Design the hinge pin for the linkage of a hydraulic rescue tool. It passes through an 18 mm thick steel eye in the middle and a 10 mm link on each side, with 0.2 mm of play at each face, so the stack is 38.4 mm; all bores are 22 mm. The middle eye pushes with up to 215 kN against the two links, which turn under load through some 40° at two of the pins and almost 90° at the others. The stack runs in the middle of a slot 49 mm wide, and nothing may touch its walls. Service must be able to remove the pin with hand tools. Each tool has four, so 2,000 are needed a year, for outdoor use.

Bending decides this pin more than shear. Half the load, 107.5 kN, acts about 9.7 mm from the middle eye's reaction, so the moment is 1,040 Nm and the stress in a 22 mm pin about 1,000 MPa. Shear is 107,500 / 379 = 284 MPa. Steel as bought in the tempered state would yield, so the pin is turned from 42CrMo4, hardened to 52 HRC and ground to 21.96 mm. Phosphate holds the grease.

A head 27 mm across and 3 mm thick stops one end. At the other, a groove 38.6 mm from the head takes a standard 22 mm retaining ring, which leaves the stack 0.2 mm free to turn. The groove lies outside the loaded length. Overall the pin is 45.1 mm long, inside the 49 mm slot, and a chamfer leads it into the bores.

CAD program (CadQuery, mm):

```python
"""Link pin."""

import cadquery as cq

PIN_D = 22
FIT = 0.04
EAR_T = 18
LINK_T = 10
LINK_PLAY = 0.2
STACK_T = EAR_T + 2 * (LINK_T + LINK_PLAY)
CIRCLIP_D = 21
CIRCLIP_GROOVE = 1.3
PIN_GRIP = STACK_T + 0.2
PIN = [(PIN_D + 5, -3), (PIN_D + 5, 0), (PIN_D - FIT, 0), (PIN_D - FIT, PIN_GRIP + 2.8), (PIN_D - 1.5, PIN_GRIP + 3.5)]


def shaft(profile):
    """A profile of (diameter, z) corners, solid to the axis."""
    corners = [(0, profile[0][1]), *profile, (0, profile[-1][1])]
    return (
        cq.Workplane("XZ")
        .polyline([(d / 2, z) for d, z in corners])
        .close()
        .revolve(360, (0, 0, 0), (0, 1, 0))
    )


groove = (
    cq.Workplane("XY", origin=(0, 0, PIN_GRIP))
    .circle((PIN_D + 1) / 2)
    .circle(CIRCLIP_D / 2)
    .extrude(CIRCLIP_GROOVE)
)

pin = shaft(PIN).cut(groove)

result = pin
```
